One shaft links cam, rotor, brake and encoder in a servo actuator, at up to 5,960 rpm and 1.8 N m. Distances run rearward from the shoulder that stops the cam. The cam, ahead of it, has a 12 mm bore 10 mm long, with a 4×4×8 key, and is drawn on by an M4 screw. Behind follow a seal lip on 15 mm diameter at 2.5; a 17×35×10 bearing from 9.5 to 19.5; a rotor with a 20 mm bore, bonded on, from 24.5 to 44.5; a brake hub with a 17 mm bore and a 5×5×10 key from 47 to 58; a 15×32×9 bearing from 70.5 to 79.5; and an encoder hub with an 8 mm bore, seated at 82.5, clocked by a flat 3 mm from the axis and held by an M3 screw. Keys and flat share one side. Grease in front, dry behind; 400 a year.

Strength is no issue. At the cam's keyseat about 9.5 mm of section is left round the 4 mm thread, and 16 × 1.8 × 0.0095 / (π × (0.0095⁴ − 0.004⁴)) gives 11 MPa. Order of assembly and running true set the shape.

A 24 mm collar stands between rotor and brake hub. The diameters step down from it both ways, so every piece slides on from its own end. The shaft is turned from both ends in alloy steel 42CrMo4, keyseats and flat are milled, and all seats are ground in one holding. Narrow reliefs at the shoulders of both bearings and the rotor give the wheel room. Bare threads would leave neither end a centre to grind between, so their mouths have 60° countersinks, 6 mm wide in front and 4.5 mm behind.

The seal's lip rubs at π × 0.015 × 5,960 / 60 = 4.7 m/s, so its track is induction hardened. The bearing seats are 17.01 and 15.01 mm and the cam's is 12.02 mm, all press fits. The rotor's seat is 19.96 mm and leaves room for the adhesive. Grooves behind the brake hub and the rear bearing take circlips. The front end stops 0.5 mm inside the cam, so its screw pulls the cam tight.

The cam's keyseat is cut out to 6.5 mm from the axis. The seat's radius is 6.01 mm, so a cut that ended at the bore's 6 mm would leave a skin 0.01 mm thick and 0.7 mm wide across the keyseat.

The model, in OpenSCAD:

```openscad
// Motor shaft, drawn about Z, with +Z toward the cam and the actuator's output.
// Z = 0 lies 14.5 mm behind the shoulder that stops the cam.

$fn = 96;
eps = 0.01;

EDGE = 0.5;  // outside edges and lead-ins
BREAK = 0.3;  // small edges
SEAT_PLAY = 0.02;
BEARING_PRESS = 0.01;
CAM_SEAT_PRESS = 0.02;  // on the shaft under the cam, which so runs true
TAP_DRILL = [[2.5, 2.05], [3, 2.5], [4, 3.3], [5, 4.2], [16, 14.5]];
PITCH = [[2.5, 0.45], [3, 0.5], [4, 0.7], [5, 0.8], [16, 1.5]];
RUN_OUT = 3;  // pitches of drilled hole under a blind thread
DRILL_POINT = 140;
CENTRE_POINT = 60;  // the grinder's centres
Z_CAM = 14.5;
CAM_BORE = 12;
CAM_WEB = 10;
CAM_KEY = [4, 8, 2.5, 1.8];  // DIN 6885 A: width and height, length, depth in the shaft, depth in the hub
STACK = 20;
Z_STACK = -10;
ROTOR_BORE = 20;
BOND = 0.04;
FRONT_BEARING = [17, 35, 10];  // 6003: bore, outside, width
Z_FRONT_BEARING = -5;
REAR_BEARING = [15, 32, 9];  // 6002
Z_REAR_BEARING = -65;
SHAFT_SEAL = [15, 24, 5];  // DIN 3760
COLLAR_D = 24;
COLLAR_L = 2.5;
RELIEF_W = 1.1;  // at the shoulders of both bearings and the rotor
RELIEF_DEPTH = 0.2;
HUB_CLIP = [16.2, 1, 1.1];  // DIN 471 17: groove diameter, thickness, groove width
SHAFT_CLIP = [14.3, 1, 1.1];  // DIN 471 15
HUB_BORE = 17;
HUB_L = 11;
HUB_KEY = [5, 10, 3, 2.3];
Z_HUB = Z_STACK - STACK - COLLAR_L - HUB_L;
Z_ENCODER_HUB = -68;
STUB_D = 8;
STUB_L = 4;
STUB_FLAT = 3;  // the flat lies so far from the axis
STUB_FLAT_L = 3.5;
Z_SHAFT_FRONT = Z_CAM + CAM_WEB - EDGE;
Z_SHAFT_REAR = Z_ENCODER_HUB - STUB_L;
Z_COLLAR = Z_STACK - STACK;
Z_JOURNAL = Z_FRONT_BEARING + FRONT_BEARING[2] + 1;
Z_REAR_SHOULDER = Z_REAR_BEARING + REAR_BEARING[2];
FRONT_JOURNAL = FRONT_BEARING[0] + BEARING_PRESS;
REAR_JOURNAL = REAR_BEARING[0] + BEARING_PRESS;

// diameter, z, chamfer
SHAFT_OUTSIDE = [
    [CAM_BORE + CAM_SEAT_PRESS, Z_SHAFT_FRONT, BREAK],
    [CAM_BORE + CAM_SEAT_PRESS, Z_CAM],
    [SHAFT_SEAL[0], Z_CAM, EDGE],
    [SHAFT_SEAL[0], Z_JOURNAL],
    [FRONT_JOURNAL, Z_JOURNAL, EDGE],
    [FRONT_JOURNAL, Z_FRONT_BEARING],
    [ROTOR_BORE - BOND, Z_FRONT_BEARING, BREAK],
    [ROTOR_BORE - BOND, Z_COLLAR],
    [COLLAR_D, Z_COLLAR, BREAK],
    [COLLAR_D, Z_COLLAR - COLLAR_L, BREAK],
    [HUB_BORE - SEAT_PLAY, Z_COLLAR - COLLAR_L],
    [HUB_BORE - SEAT_PLAY, Z_REAR_SHOULDER, BREAK],
    [REAR_JOURNAL, Z_REAR_SHOULDER],
    [REAR_JOURNAL, Z_ENCODER_HUB, EDGE],
    [STUB_D - SEAT_PLAY, Z_ENCODER_HUB],
    [STUB_D - SEAT_PLAY, Z_SHAFT_REAR, BREAK]
];

// root diameter, front, width
SHAFT_FRONT_GROOVES = [
    [FRONT_BEARING[0] - 2 * RELIEF_DEPTH, Z_FRONT_BEARING + RELIEF_W, RELIEF_W],
    [ROTOR_BORE - 2 * RELIEF_DEPTH, Z_COLLAR + RELIEF_W, RELIEF_W]
];
SHAFT_REAR_GROOVES = [
    [HUB_CLIP[0], Z_HUB, HUB_CLIP[2]],
    [REAR_BEARING[0] - 2 * RELIEF_DEPTH, Z_REAR_SHOULDER, RELIEF_W],
    [SHAFT_CLIP[0], Z_REAR_BEARING, SHAFT_CLIP[2]]
];

// key, seat diameter, middle
SHAFT_KEYS = [
    [CAM_KEY, CAM_BORE, Z_CAM + CAM_WEB / 2 - BREAK],
    [HUB_KEY, HUB_BORE, Z_HUB + HUB_L / 2 - BREAK]
];

// size, depth, width of the countersunk mouth
SHAFT_FRONT_THREAD = [4, 8, 6];
SHAFT_REAR_THREAD = [3, 7, 4.5];

function at(p) = [p[0] / 2, p[1]];

// The point at a distance from p on the way to q.
function toward(p, q, distance) = p + distance * (q - p) / norm(q - p);

// Half section points, with a chamfer at each corner that names one.
function chamfered(points) = [
    for (i = [0 : len(points) - 1])
        if (len(points[i]) == 3)
            each [
                toward(at(points[i]), at(points[i - 1]), points[i][2]),
                toward(at(points[i]), at(points[i + 1]), points[i][2])
            ]
        else
            at(points[i])
];

// Half section of a turned piece, for a revolve about Z.
module section(outside, grooves = []) {
    difference() {
        polygon(chamfered(outside));
        for (g = grooves)
            translate([g[0] / 2, g[1] - g[2]])
                square([2, g[2]]);
    }
}

function drilled_depth(thread, depth) = depth + RUN_OUT * lookup(thread, PITCH);

function point_length(d) = d / 2 / tan(DRILL_POINT / 2);

// A blind tapped hole down from the origin, with a centre's countersink in its mouth
// and the drilled run-out under it.
module tapped(size) {
    thread = size[0];
    depth = size[1];
    mouth = size[2];
    core = lookup(thread, TAP_DRILL);
    bottom = drilled_depth(thread, depth);
    countersink = (mouth - thread) / 2 / tan(CENTRE_POINT / 2);
    rotate_extrude()
        section([
            [0, eps], [mouth, eps], [mouth, 0],
            [thread, -countersink], [thread, -depth],
            [core, -depth], [core, -bottom],
            [0, -bottom - point_length(core)]
        ]);
}

// A keyway with round ends, open toward +X.
module keyway(key, d, z) {
    width = key[0];
    length = key[1];
    depth = key[2];
    translate([d / 2 - depth, 0, z])
        rotate([90, 0, 90])
            linear_extrude(depth + EDGE)  // beyond the seat, which a press fit makes larger than its bore
                hull()
                    for (s = [-1, 1])
                        translate([0, s * (length - width) / 2])
                            circle(d = width);
}

module shaft() {
    difference() {
        rotate_extrude()
            section(
                concat([[0, Z_SHAFT_FRONT]], SHAFT_OUTSIDE, [[0, Z_SHAFT_REAR]]),
                grooves = concat(SHAFT_FRONT_GROOVES, SHAFT_REAR_GROOVES)
            );
        for (k = SHAFT_KEYS)
            keyway(k[0], k[1], k[2]);
        translate([STUB_FLAT, -STUB_D / 2, Z_SHAFT_REAR - eps])
            cube([STUB_D, STUB_D, STUB_FLAT_L + eps]);
        translate([0, 0, Z_SHAFT_FRONT])
            tapped(SHAFT_FRONT_THREAD);
        translate([0, 0, Z_SHAFT_REAR])
            rotate([180, 0, 0])
                tapped(SHAFT_REAR_THREAD);
    }
}

shaft();
```
